Main housing of a hand-held thermocouple socket. Datum: centre of the mating face (x = 0) and the back (z = 0), in mm.

- Two pins, 0.8 thick, enter 12.0 with undersides at z = 3.4: one 2.4 wide at y = -3.95, one 3.2 wide at y = 3.95. The wide pin must not enter the narrow slot.
- Terminals at x = 16.2, y = ±3.95: spring pad at z = 2.5, contact pad at 4.2, both 4.6 square. A knurled bush needs a 3.0 hole down to z = 0.8.
- Fingers run to the face: spring 1.0 wide below the pin, contact 1.4 wide above it, its nose bearing at z = 5.2.
- A separate cover holds a 4.2 grommet with a 5.4 flange at x = 20.1 to 21.1, centred at z = 4. Its two inserts need 3.0 holes at x = 22.3, y = ±5.

Each spring presses with 5 N. Air at 100 °C. 5,000 a year.

Glass-filled nylon stays stiff at 100 °C and flows into hot-set knurls. The body is injection moulded at 25.4 x 16 x 8 mm with 0.6° draft, and one slide from the mating face cores both slots.

Each slot's mouth is 1.9 mm high and leads down to 1.2, then 1.0 mm, so a misplaced pin finds its way. The narrow slot is 3.0 mm wide at the mouth; the 3.2 mm pin stops there on its rounded nose. Converging cheeks end the travel at 12.0 mm. A stem below and a groove above make room for spring and contact, and the groove's roof carries the contact's nose.

Pockets 5.0 mm square hold the pads. The top steps down to z = 6 and z = 4 for the cover, so screws and cable are reached from above. A 1.0 mm divider parts the cores. Side flutes give grip, and a cross and a bar mark polarity. Two countersunk holes run through the middle.

CAD program (FreeCAD, mm):

```python
"""Socket body."""

import math
import FreeCAD as App
import Part
from FreeCAD import Vector

POLES = ("Positive", "Negative")
BLADE_PITCH, BLADE_T, BLADE_IN = 7.9, 0.8, 12.0
BLADE_W = {"Positive": 2.4, "Negative": 3.2}
POLE_Y = {"Positive": -BLADE_PITCH / 2, "Negative": BLADE_PITCH / 2}
TIP_FLAT = 0.2
SOCKET_L, SOCKET_W, SOCKET_H = 25.4, 16.0, 8.0
NOSE_R, TAIL_R, DRAFT = 0.3, 2.0, 0.6
SLOPE = math.tan(math.radians(DRAFT))
SEAM_X = 13.1
STEP_X = 18.0
LEDGE_Z = 6.0
DECK_Z = 4.0
FLUTE_X, FLUTE_PITCH, FLUTES, FLUTE_R, FLUTE_DEPTH = 14.7, 3.1, 3, 1.5, 0.5
MOUNT_XS, MOUNT_D, MOUNT_SINK = (3.5, 10.0), 2.3, 4.6
MARK_D, MARK_BAR, MARK_DEPTH = 2.6, 0.6, 0.5
BLADE_Z, ROOF_Z, SLOT_PLAY, SIDE_PLAY = 3.4, 5.2, 0.2, 0.3  # the slot behind its mouth
FUNNEL_H, FUNNEL_L = 0.35, 0.8  # the mouth's lead-in
STEM_Z = 1.0
COVER_SCREW_X = 22.3
COVER_SCREW_PITCH = 10.0
TERMINAL_X, POCKET_W, POCKET_R, DIVIDER_W = 16.2, 5.0, 0.3, 1.0
CABLE_D, GROOVE_D, GROOVE_X, GROOVE_L = 4.0, 5.6, 20.0, 1.2  # cable entry, and the groove for the grommet's flange
INSERT_HOLE_DEPTH = 3.2
TERMINALS = [(TERMINAL_X, POLE_Y[pole]) for pole in POLES]
COVER_SCREWS = [(COVER_SCREW_X, side * COVER_SCREW_PITCH / 2) for side in (-1, 1)]
CONTACT_W = 1.4
PAD_W = 4.6
CONTACT_Z = BLADE_Z + BLADE_T
SPRING_W = 1.0
SPRING_Z = 2.5
INSERT_D = 3.0


def prism(points, direction):
    return Part.Face(Part.makePolygon(points + points[:1])).extrude(direction)


def side_prism(corners):
    """A side view, given as (x, z), extruded across the whole socket."""
    return prism([Vector(x, -SOCKET_W, z) for x, z in corners], Vector(0, 2 * SOCKET_W, 0))


def drafted_block(x, length, width, nose_r, tail_r, z, height):
    """A block with round corners that narrows by the draft from z to z + height."""
    wires = []
    for level, inset in ((z, 0), (z + height, abs(height) * SLOPE)):
        nose, tail = nose_r - inset, tail_r - inset
        nose_x, tail_x = x + nose_r, x + length - tail_r
        nose_y, tail_y = width / 2 - nose_r, width / 2 - tail_r
        corners = [(tail, tail_x, tail_y), (nose, nose_x, nose_y),
                   (nose, nose_x, -nose_y), (tail, tail_x, -tail_y)]
        arcs = [Part.makeCircle(r, Vector(cx, cy, level), Vector(0, 0, 1), 90 * i, 90 * (i + 1))
                for i, (r, cx, cy) in enumerate(corners)]
        edges = []
        for arc, following in zip(arcs, arcs[1:] + arcs[:1]):
            edges += [arc, Part.makeLine(arc.valueAt(arc.LastParameter), following.valueAt(following.FirstParameter))]
        wires.append(Part.Wire(edges))
    return Part.makeLoft(wires, True, True)


def shank(pole, z, height):
    """The round-nosed strip of a blade."""
    half, flat = BLADE_W[pole] / 2, TIP_FLAT / 2
    r = half - flat
    x, bend = BLADE_IN - r, r * math.sqrt(0.5)
    points = [Vector(x, half, z), Vector(0, half, z), Vector(0, -half, z), Vector(x, -half, z)]
    edges = [Part.makeLine(a, b) for a, b in zip(points, points[1:])]
    edges.append(Part.Arc(points[-1], Vector(x + bend, -flat - bend, z), Vector(BLADE_IN, -flat, z)).toShape())
    edges.append(Part.makeLine(Vector(BLADE_IN, -flat, z), Vector(BLADE_IN, flat, z)))
    edges.append(Part.Arc(Vector(BLADE_IN, flat, z), Vector(x + bend, flat + bend, z), points[0]).toShape())
    return Part.Face(Part.Wire(edges)).extrude(Vector(0, 0, height))


def cover_side():
    """The stepped part of the socket's side that belongs to the cover."""
    lean = (SOCKET_H - LEDGE_Z) * SLOPE
    return side_prism([(SEAM_X - lean, SOCKET_H), (SEAM_X, LEDGE_Z), (STEP_X - lean, LEDGE_Z), (STEP_X, DECK_Z),
                       (SOCKET_L, DECK_Z), (SOCKET_L, SOCKET_H)])


def blade_slot(pole):
    """A T-shaped core: the thin bar guides the blade, the stem holds the spring, and a groove over the bar the contact."""
    length, reach, bar = TERMINAL_X - PAD_W / 2, BLADE_IN - BLADE_W[pole] / 3, BLADE_T + SLOT_PLAY
    floor = BLADE_Z - SLOT_PLAY / 2
    flare = [(0, reach * SLOPE + FUNNEL_H), (FUNNEL_L, (reach - FUNNEL_L) * SLOPE), (reach, 0)]
    sections = [(BLADE_W[pole] + SIDE_PLAY, [(x, floor - h) for x, h in flare] + [(x, floor + bar + h) for x, h in reversed(flare)]),
                (SPRING_W + SLOT_PLAY, [(0, STEM_Z), (length, SPRING_Z - SLOT_PLAY / 2), (length, CONTACT_Z), (0, CONTACT_Z)]),
                (CONTACT_W + SLOT_PLAY, [(0, CONTACT_Z - SLOT_PLAY), (length, CONTACT_Z - SLOT_PLAY), (length, ROOF_Z), (0, ROOF_Z)])]
    cores = []
    for width, corners in sections:
        tip, mouth = width / 2, width / 2 + length * SLOPE
        plan = prism([Vector(0, -mouth, 0), Vector(length, -tip, 0), Vector(length, tip, 0), Vector(0, mouth, 0)],
                     Vector(0, 0, SOCKET_H))
        cores.append(side_prism(corners).common(plan))
    # The slot narrows in two cheeks that take the blade's nose and stop the socket
    cores.append(shank(pole, floor, bar))
    slot = cores[0].multiFuse(cores[1:]).removeSplitter()
    return slot.translated(Vector(0, POLE_Y[pole], 0))


def cable_entry():
    entry = [Part.makeCylinder(diameter / 2, length, Vector(x, 0, DECK_Z), Vector(1, 0, 0))
             for x, diameter, length in ((STEP_X, CABLE_D, SOCKET_L), (GROOVE_X, GROOVE_D, GROOVE_L))]
    return entry[0].fuse(entry[1])


body = drafted_block(0, SOCKET_L, SOCKET_W, NOSE_R, TAIL_R, 0, SOCKET_H)
cuts = []
for i in range(FLUTES):
    for side in (-1, 1):
        center = Vector(FLUTE_X + (i - (FLUTES - 1) / 2) * FLUTE_PITCH, side * (SOCKET_W / 2 + FLUTE_R - FLUTE_DEPTH), 0)
        cuts.append(Part.makeCone(FLUTE_R, FLUTE_R + SOCKET_H * SLOPE, SOCKET_H, center))
cuts.append(cover_side())
pocket = drafted_block(TERMINAL_X - POCKET_W / 2, POCKET_W, POCKET_W, POCKET_R, POCKET_R, LEDGE_Z, SPRING_Z - LEDGE_Z)
cuts += [pocket.translated(Vector(0, y, 0)) for x, y in TERMINALS]
# Behind the screws the rib thins to a divider, and a core of the cable passes on each side of it
for y in (-DIVIDER_W / 2 - BLADE_PITCH / 2, DIVIDER_W / 2):
    cuts.append(Part.makeBox(POCKET_W, BLADE_PITCH / 2, SOCKET_H, Vector(TERMINAL_X, y, DECK_Z)))
cuts += [cable_entry(), *[blade_slot(pole) for pole in POLES]]
for x, y in TERMINALS + COVER_SCREWS:
    cuts.append(Part.makeCylinder(INSERT_D / 2, INSERT_HOLE_DEPTH, Vector(x, y, DECK_Z - INSERT_HOLE_DEPTH)))
for x in MOUNT_XS:
    cuts.append(Part.makeCylinder(MOUNT_D / 2, SOCKET_H, Vector(x, 0, 0)))
    cuts.append(Part.makeCone(0, MOUNT_SINK / 2, MOUNT_SINK / 2, Vector(x, 0, SOCKET_H - MOUNT_SINK / 2)))
# Polarity: a cross and a bar stand in round recesses
for pole in POLES:
    x, y, z = MOUNT_XS[1], POLE_Y[pole], SOCKET_H - MARK_DEPTH
    mark = Part.makeCylinder(MARK_D / 2, MARK_DEPTH, Vector(x, y, z))
    mark = mark.cut(Part.makeBox(MARK_BAR, 2 * MARK_D, MARK_DEPTH, Vector(x - MARK_BAR / 2, y - MARK_D, z)))
    if pole == "Positive":
        mark = mark.cut(Part.makeBox(2 * MARK_D, MARK_BAR, MARK_DEPTH, Vector(x - MARK_D, y - MARK_BAR / 2, z)))
    cuts.append(mark)
for tool in cuts:
    body = body.cut(tool)

result = body.removeSplitter()
Part.show(result)
```
